- Seals a small hand pump and also opens and shuts its air vent.
- Datum: the face where the return spring seats; plus is toward the pressure side. The datum moves with the seal.
- Piston: socket 8.0 mm across from -1.5 to 0.7, then 5.6 mm across down to -6.5.
- Spring: 5.5 mm outside, 6 to 17 N.
- Cylinder: 10.0 mm bore, narrowing to 9.8 mm by the end of the stroke, where its end wall stands at 4.8.
- Vent: a 1 mm hole in the bore. At rest it lies somewhere between 2.3 and 3.9 and must be shut off from both sides. In a pull it must open to the piston's side, never to the pressure side.
- Pressure: 13 bar at worst, slight suction on return.
- Contents: water and diluted cleaners.
- 1,000,000 a year.

Two lips on one body do both jobs. The vent's range of 2.3 to 3.9 fixes them: the front lip's edge ends at 1.7 and the rear one's starts at 4.1, so at rest the hole lies between them. In a pull the front lip passes the hole, while the rear lip moves away from it.

Both lips are 10.4 mm across when free, so they press on the bore by about 0.2 mm a side. The rear lip is the rim of a cup that opens toward the pressure, which spreads it tighter. It ends at 4.5, 0.3 mm short of the end wall.

The material is silicone of 50 Shore A, moulded and fitted with PTFE grease. The mould parts at the spring's floor, away from the lips, so that no flash forms on them. A stem and a base, both slightly oversize, plug into the piston, and a 6 mm pocket centres the spring.

CAD program (FreeCAD, mm):

```python
"""Piston seal."""

import FreeCAD as App
import Part
from FreeCAD import Vector

TIGHT = 0.1  # press fit of the stem in the piston, a side; the base takes half
PLAY = 0.25  # running fits
SPRING_D = 5.5
BORE_R = 5
SPRING_ROOM = SPRING_D / 2 + PLAY
SEAL_FLOOR, SEAL_STEM_R, SEAL_STEM, SEAL_BASE_R, SEAL_LIP_R, VENT_LIP, SEAL_WAIST, SEAL_LIP = 1.5, 2.8, 5, 4, 5.2, 1.7, 2.9, 4.5
GUIDE_REAR = 0.7


def turned(*profile):
    """A solid of revolution about z through points (r, z)."""
    points = [Vector(r, 0, z) for r, z in profile]
    face = Part.Face(Part.makePolygon(points + points[:1]))
    return face.revolve(Vector(0, 0, 0), Vector(0, 0, 1), 360)


waist, stem, base, end = BORE_R - 0.4, SEAL_STEM_R + TIGHT, SEAL_BASE_R + TIGHT / 2, -SEAL_FLOOR - SEAL_STEM
plug = [(0, end), (stem - 0.5, end), (stem, end + 1), (stem, -SEAL_FLOOR), (base, -SEAL_FLOOR), (base, GUIDE_REAR)]
vent_lip = [(waist, GUIDE_REAR), (SEAL_LIP_R, VENT_LIP - 0.3), (SEAL_LIP_R, VENT_LIP), (waist, VENT_LIP + 0.2)]
pressure_lip = [(waist, SEAL_WAIST), (SEAL_LIP_R, SEAL_LIP - 0.4), (SEAL_LIP_R, SEAL_LIP), (waist, SEAL_LIP)]
cup = [(waist - 0.9, SEAL_WAIST), (waist - 1, VENT_LIP), (SPRING_ROOM, GUIDE_REAR), (SPRING_ROOM, 0), (0, 0)]

result = turned(*plug, *vent_lip, *pressure_lip, *cup)
Part.show(result)
```
